Each wheel of a small indoor robot is pulled onto its motor shaft by one 2.3 x 16 tapping screw with a head 4.4 wide and 1.8 high, and the cap is what that head presses on; it also dresses the wheel's outer face. With z outward from the wheel's middle, the hub offers a round recess 30 wide with its floor at z 6.5, open to the wheel's face at z 15.25, and a central hole of 7.7 that leads to a firm web at z -2.5; the screw needs its head seated at z -1.1 to reach far enough into the shaft. Plan for 16,000 caps a year.

The screw's pull has to reach the web at z -2.5 and not the recess's floor. So the cap is a disc with a 7.4 mm sleeve, 9.3 long, that stands on the web. The disc itself hangs 0.3 clear of the recess's floor; if it touched, part of the screw's pull would go into that floor.

The screw's head goes down a 5 mm bore and presses on a 1.4 mm floor at the sleeve's end, which puts it at z -1.1.

The disc is 29.6 across, 0.2 clear all round, with a 0.5 lead-in. Five forked spokes stand 4.1 high on a 1.4 mm floor, so walls stay thin for moulding. At 16,000 a year it is injection-moulded in ABS. All pockets open outward, so a plain two-part mould does.

CAD program (FreeCAD, mm):

```python
"""Hub cap. Disc with five forked spokes in the hub's recess. The wheel's screw clamps its sleeve.

z points outward; z = 0 is the disc's underside, 6.8 out from the wheel's middle."""

import math

import FreeCAD as App
import Part
from FreeCAD import Vector

SEAT_R = 15
HUB_FLOOR = 6.5
SOCKET_BACK = 2.5
CAP_H, CAP_SPOKES, CAP_BORE, CAP_PLAY, CAP_LEAD = 5.5, 5, 5, 0.4, 0.5
CAP_FLOOR, CAP_SLEEVE_D, CAP_GAP = 1.4, 7.4, 0.3  # the disc stands clear of the hub, so that the screw clamps the sleeve
CAP_Z = HUB_FLOOR + CAP_GAP
CAP_RIM_R, CAP_SPOKE, CAP_FORK = 12.4, [(0, 1), (6.8, 1), (7.6, 2.3), (13.5, 4.4)], [(8.4, 1.4), (12.2, 2.8)]  # half of a spoke, and of the pocket in its fork


def outline(points):
    """A polygon from 3D points."""
    return Part.Face(Part.makePolygon(points + points[:1]))


def turned(*points):
    """A section (radius, height), revolved about z."""
    return outline([Vector(x, 0, z) for x, z in points]).revolve(Vector(0, 0, 0), Vector(0, 0, 1), 360)


def disc(radius):
    """A round face at the cap's top."""
    return Part.Face(Part.Wire(Part.makeCircle(radius, Vector(0, 0, CAP_H))))


def spread(half):
    """Both halves of a symmetric outline at the cap's top, once per spoke."""
    points = [Vector(x, -y, CAP_H) for x, y in half] + [Vector(x, y, CAP_H) for x, y in half[::-1]]
    face = outline(points)
    return [face.rotated(Vector(0, 0, 0), Vector(0, 0, 1), i * 360 / CAP_SPOKES) for i in range(CAP_SPOKES)]


def pocket(face, depth, taper):
    """A pocket down from a face, narrower at its floor."""
    top = face.OuterWire
    floor = top.makeOffset2D(-depth * math.tan(math.radians(taper)), 2).Wires[0]
    return Part.makeLoft([top, floor.translated(Vector(0, 0, -depth))], True, True)


r, hub, foot = SEAT_R - CAP_PLAY / 2, CAP_BORE / 2 + 1, -CAP_Z - SOCKET_BACK
foot_r = CAP_SLEEVE_D / 2 - 0.15
cap = turned((1.3, foot), (foot_r, foot), (CAP_SLEEVE_D / 2, 0), (r - 0.4, 0), (r, CAP_LEAD), (r - 0.1, CAP_H), (8, CAP_H), (hub, CAP_H - 2.2), (hub - 0.1, CAP_H - 1.6),
             (CAP_BORE / 2, CAP_H - 1.6), (CAP_BORE / 2 - 0.15, foot + CAP_FLOOR), (1.3, foot + CAP_FLOOR))
cap = cap.makeFillet(0.5, [e for e in cap.Edges if isinstance(e.Curve, Part.Circle) and abs(e.Curve.Radius - foot_r) < 1e-4])

windows = disc(CAP_RIM_R).cut([disc(hub + 0.2)] + spread(CAP_SPOKE))
pockets = [pocket(face, CAP_H - CAP_FLOOR, 1.5) for face in windows.Faces + spread(CAP_FORK)]

result = cap.cut(pockets)
Part.show(result)
```
